- Carries a dealer's mark on the front face of a lathe chuck; supplied blank.
- Sits in a round recess, 21 mm across and 1 mm deep, centred 83 mm from the chuck's axis.
- Nothing may stand proud of the face, where chips and cleaning rags pass.
- The chuck turns at up to 4,000 rpm.
- Coolant and oil every day.
- At least 18 mm across, to be readable.
- 3,000 a year.

A plain disc is enough: the recess locates it and takes the sideways load. At 20.5 mm across it drops in with 0.5 mm to spare. At 0.76 mm thick it lies 0.24 mm below the face, which leaves room for a film of glue.

Aluminium keeps it light. It weighs about 0.7 g, so at 4,000 rpm and 83 mm radius it pushes on the recess wall with only 10 N. The 5052 sheet resists coolant, and gold anodising sets the badge off from the steel around it.

Laser cutting from sheet needs no die, which suits 3,000 a year of so small a piece. Tumbling takes off the burr before anodising.

CAD program (build123d, mm):

```python
"""Badge."""

from build123d import *

BADGE_D = 20.5
BADGE_T = 0.76
FROM_BASE = (Align.CENTER, Align.CENTER, Align.MIN)

with BuildPart() as badge:
    Cylinder(BADGE_D / 2, BADGE_T, align=FROM_BASE)

result = badge.part
```
